Two of these go round each microphone body, one facing up and one down, 600,000 a year in all. Elastic cord pulls on them and so suspends the body in a ring-shaped frame.

Datum: the body's axis, +x to the back, z = 0 at the face toward the ring. The body is a 55 mm tube. The cord, 2.5 mm thick at 3 N, comes from the ring at 46.8 mm radius and z = −10.7. It must be caught at 45°, 135°, 225° and 315° and return to the ring each time. It is hooked on by hand.

Four M2 x 8 pan head screws (4 mm heads) at z = 5 go on through the tube into a chassis. Two are radial at ±90°, heads bearing 30.4 mm from the axis. Two are parallel to x at y = ±13, heads bearing at x = 27.3.

A 14 mm wide socket opening or a 13 mm knob sits at the back, at the same height. The body passes through an 89 mm bore with 5 mm clear all round.

Sockets and knob lie at the collar's own height, so the band can't close. I leave an 18 mm gap at the back and let the four screws hold it in shape. It is moulded in glass-filled nylon, 10 mm high, 66 mm outside and 55.1 mm at the tight end of its bore.

Each hook is a neck 3.7 mm wide with a rounded top, 3.75 mm up from the ring-side face, and an upright at its outer end, 34 to 37 mm from the axis. The cord comes up one side, over the neck and down the other, and its pull keeps it seated. A bay cut into the band leaves 3.6 mm between band and upright for the 2.5 mm cord. The hooks open along z, so they need no slides; only the screw holes do. At 37 mm radius they clear the 89 mm bore by 7.5 mm.

A solid band would be over 5 mm thick. Twenty pockets from the ring side leave a 1.7 mm outer wall, a 1.8 mm roof and thin ribs against the tube.

CAD program (FreeCAD, mm):

```python
"""Collar. A band, open at the back, ribbed on the side that faces the rings."""

import math

import FreeCAD as App
import Part
from FreeCAD import Vector

DIAGONALS = [45, 135, 225, 315]  # hooks and their bays
COLLAR_R = 33
COLLAR_H = 10
COLLAR_GAP = 18
HOOK_W, HOOK_IN, HOOK_OUT, BAY_W, BAY_R = 4, 34, 37, 9.6, 30.4
SCREW_SEAT = 30.4
SCREW_FLAT = 32.7
SCREW_HOLE, BACK_SCREW_X, BACK_SCREW_Y = 2.4, 27.3, 13  # the two back screws lie parallel, along the pull of the chassis's die
BODY_R = 27.5
COLLAR_BORE = BODY_R + 0.05


def radial(r, angle, z):
    """A place on a cylinder about z, with its own z pointing outward and its own y up."""
    turn = App.Placement(Vector(0, 0, 0), App.Rotation(Vector(0, 0, 1), angle))
    return turn * App.Placement(Vector(r, 0, z), App.Rotation(Vector(1, 1, 1), 120))


def collar_screws(z):
    """Where the heads of a collar's four screws bear."""
    return [
        *[radial(SCREW_SEAT, a, z) for a in (90, 270)],
        *[
            radial(BACK_SCREW_X, 0, z) * App.Placement(Vector(s * BACK_SCREW_Y, 0, 0), App.Rotation())
            for s in (-1, 1)
        ],
    ]


def revolved(points):
    """A closed outline of (radius, z) points, revolved about z."""
    outline = [Vector(x, 0, z) for x, z in points]
    face = Part.Face(Part.makePolygon(outline + outline[:1]))
    return face.revolve(Vector(0, 0, 0), Vector(0, 0, 1), 360)


def collar_hole():
    """For a screw whose head bears at z = 0."""
    r = SCREW_HOLE / 2
    return revolved([(0, -5), (r - 0.1, -5), (r, 0), (2.2, 0), (2.35, 5), (0, 5)])


def turned(body, angle):
    """The body, turned about z."""
    return body.rotated(Vector(0, 0, 0), Vector(0, 0, 1), angle)


def drafted(x, length, width, height, angle):
    """A block centred on x, sized at z = 0 and narrowing upward by the angle on each side."""
    draft = height * math.tan(math.radians(angle))
    a, b = length / 2, width / 2
    block = Part.makeWedge(
        x - a, 0, -b, -b + draft, x - a + draft,
        x + a, height, b, b - draft, x + a - draft,
    )
    return block.rotated(Vector(0, 0, 0), Vector(1, 0, 0), 90)


def opening(x, length, width):
    """A cutter from x outward, sized at z = 0 and widening to the top of the collar."""
    return drafted(x + length / 2, length, width, COLLAR_H, -0.6)


arm_r = (HOOK_W - 0.3) / 2
arm_top = 7.5 / 2
arm_x = BAY_R - 1
arm_sides = Part.makePolygon([
    Vector(arm_x, -arm_r, arm_top - arm_r),
    Vector(arm_x, -arm_r, 0),
    Vector(arm_x, arm_r, 0),
    Vector(arm_x, arm_r, arm_top - arm_r),
])
arm_arc = Part.Arc(
    Vector(arm_x, arm_r, arm_top - arm_r),
    Vector(arm_x, 0, arm_top),
    Vector(arm_x, -arm_r, arm_top - arm_r),
)
arm = Part.Face(Part.Wire([*arm_sides.Edges, arm_arc.toShape()])).extrude(
    Vector(HOOK_IN - BAY_R + 1.6, 0, 0)
)

hook = drafted((HOOK_IN + HOOK_OUT) / 2, HOOK_OUT - HOOK_IN, HOOK_W, COLLAR_H, 0.6)
hook = hook.makeFillet(0.4, [e for e in hook.Edges if e.BoundBox.ZLength > 1])
hook = hook.fuse(arm)

collar = revolved(
    [(COLLAR_BORE + 0.1, 0), (COLLAR_R, 0), (COLLAR_R - 0.1, COLLAR_H), (COLLAR_BORE, COLLAR_H)]
)
top_rim = [
    e for e in collar.Edges
    if isinstance(e.Curve, Part.Circle) and abs(e.Curve.Radius - (COLLAR_R - 0.1)) < 1e-4
]
collar = collar.makeFillet(0.7, top_rim)

collar = collar.cut(opening(0, 2 * COLLAR_R, COLLAR_GAP))
for a in DIAGONALS:
    collar = collar.cut(turned(opening(BAY_R, 5, BAY_W), a))
for a in (90, 270):
    collar = collar.cut(turned(opening(SCREW_FLAT, 2, BAY_W + 2), a))

pocket = drafted(COLLAR_R - 4.7, 6, 2.8, COLLAR_H - 1.8, 0.6)
for a in (63, 71, 79, 101, 109, 117, 152, 160, 168, 176):
    for s in (-1, 1):
        collar = collar.cut(turned(pocket, s * a))

for a in DIAGONALS:
    collar = collar.fuse(turned(hook, a))

hole = collar_hole()
for place in collar_screws(COLLAR_H / 2):
    screw = hole.copy()
    screw.Placement = place
    collar = collar.cut(screw)

result = collar.removeSplitter()
Part.show(result)
```
